A robot's column must swing a little more than a full turn and then stop. A lug on the column pushes a slider along a fixed bar until it meets a buffer. Design the slider.

- The bar is Ø50, level, square to the radius, 296 mm from the swing axis.
- Buffers of Ø70 round the bar stand 222 mm apart, centred on that radius.
- The lug's finger is 60 mm wide, reaches out to a radius of 326 mm, and sweeps from 49 mm above the bar's axis upward. A lid lies 122 mm above the axis.
- A machined flat, 74 mm wide, lies 42 mm below the axis. It can keep the slider upright.
- The column must stop between 185° and 186° each way, counted from where the lug points straight away from the bar.
- The drive's peak torque is 9,800 N m. In a crash the force is about five times as high, and the slider may then be scrapped.
- Indoors, with oil mist. 400 a year.

The peak torque gives 9,800/0.296 = 33 kN on the slider. I mill it from 42CrMo4 bar, as one piece with no joint to shear.

The block is 60 mm long, so it travels 81 mm each way, or 15.3° at that radius. A round dog of Ø44 meets the lug's flank 30 + 22 = 52 mm from the lug's centre line, which takes off 9.8°. The stop therefore comes at 185.5°. A round dog meets the flank in the same way from both sides.

The dog rises to 85 mm above the bar's axis, so the lug bears on 36 mm of it. Its root is 33 mm below the middle of that contact: 33 kN × 33 mm / 8,360 mm³ = 130 MPa. A crash makes that 650 MPa, which is just the yield strength of quenched and tempered 42CrMo4 at this size, so the slider's steel must be bought in that state. The dog may then bend, but with a tensile strength of 900 MPa it does not break off.

The block is 66 mm wide and its underside clears the flat by 0.3 mm, which keeps the dog upright. The bore of 50.2 slides freely and leaves 7.9 mm of wall at the sides.

The part in CadQuery (millimetres):

```python
"""Trailing stop. The lug pushes it along its bar to either buffer, so that the column turns more than once round."""

import cadquery as cq

LEAD_IN = 0.5
TRAIL_BLOCK, TRAIL_UNDER, TRAIL_DOG, TRAIL_TOP = (66, 60, 76), 41.7, 44, 85
TRAIL_BORE = 50.2
BLOCK_EDGE = 2


def seat(body, face, diameter):
    """A bore, here the bar's, with a lead-in at the face that it starts from."""
    bored = body.faces(face).workplane(origin=(0, 0, 0)).hole(diameter)
    return bored.faces(face).edges("%CIRCLE").chamfer(LEAD_IN)


slider = (
    cq.Workplane("XY", origin=(0, 0, -TRAIL_UNDER))
    .box(*TRAIL_BLOCK, centered=(True, True, False))
    .edges("|Z")
    .fillet(BLOCK_EDGE)
)
dog = cq.Workplane("XY").circle(TRAIL_DOG / 2).extrude(TRAIL_TOP)
slider = seat(slider.union(dog), ">Y", TRAIL_BORE)

result = slider
```
